The steering handle of a pedestrian truck folds down on a 16 mm cross pin. Two equal ears on a round swivel plate carry the pin.

- The pin's axis lies 30 mm above the swivel plate.
- Each ear's outer face stands 33.6 mm from the middle. The handle's side plates turn just outside it, with 0.4 mm between. They reach down to the swivel plate and stop on it at both ends of the swing.
- The handle's tube swings over the ears through 75°; its end stays 65 mm from the pin's axis.
- A sideways push of 300 N at the grips, 775 mm above the pin, loads one ear upward and the other downward with about 4 kN.
- A gas spring of 1,000 N, 52.8 mm from the middle, lifts the handle. Through the pin it loads the nearer ear with about 1.4 kN, upward while the handle stands.
- The handle is folded hundreds of times a day.

Make 24 a year.

The hard case is the sideways push, which together with the gas spring pulls one ear off the swivel plate with 4.1 + 1.4 = 5.5 kN. The ear is therefore widest at its foot, 64 mm, where the weld is, and narrows to a rounded top 20 mm above the pin. Every point of it lies within 44 mm of the pin, so the handle's tube clears it at any angle.

At 10 mm thick, the pin presses with 5,500 / (16 × 10) = 34 MPa. Beside the hole 32 mm of width remains, which sees 17 MPa. Both are low for the strength of S355, but they do not settle wear.

In a bare 16 mm hole the pin would turn steel on steel, without grease, and the gas spring alone would press there with 9 MPa at every fold. At hundreds of folds a day such a hole wears out of round. The hole is therefore 18 mm, for a dry-running bush 16 × 18 × 10, steel-backed and lined with PTFE. At such slow turning the bush bears over 100 MPa, well above the 34 MPa of the sideways push.

The ear is laser-cut and welded to the swivel plate, with a fillet of 4 mm throat along its inner face and round both ends. The outer face stays free of weld, since a bead there would jam the handle's side plates. The pull lies 3.8 mm to one side of this weld's centre, and in the sideways push the handle's side plate also leans on the top of the same ear with 300 N, 50 mm above its foot. Together they bend the weld with 5,500 × 3.8 + 300 × 50 = 36,000 N mm. With an area of 336 mm² and a section modulus of 250 mm³, it sees 5,500 / 336 + 36,000 / 250 = 160 MPa, where a fillet on S355 bears about 240. The holes are cut at 17 mm, then bored and reamed to 18 mm through both ears after welding, because 0.4 mm beside the handle's plates leaves no room for a crooked pin.

The part in CadQuery (millimetres):

```python
"""Tiller ear. The origin lies on the pin's axis, midway through the thickness; x runs along the foot, y up, z along the pin."""

import cadquery as cq

COVER = 5
NOSE_TOP = 427
TILLER_BASE = (140, 12)
BASE_Z = NOSE_TOP + COVER + 1
PITCH_Z = 475
PITCH_PIN = 16
EAR_T = 10

low = BASE_Z + TILLER_BASE[1] - PITCH_Z
plate = (
    cq.Workplane("XY")
    .polyline([(-32, low), (32, low), (20, 20), (-20, 20)])
    .close()
    .extrude(EAR_T / 2, both=True)
    .edges("|Z and >Y")
    .fillet(18)
    .faces(">Z")
    .workplane(origin=(0, 0, 0))
    .hole(PITCH_PIN + 2)  # for a dry-running bush 16 x 18 x 10
)

result = plate
```
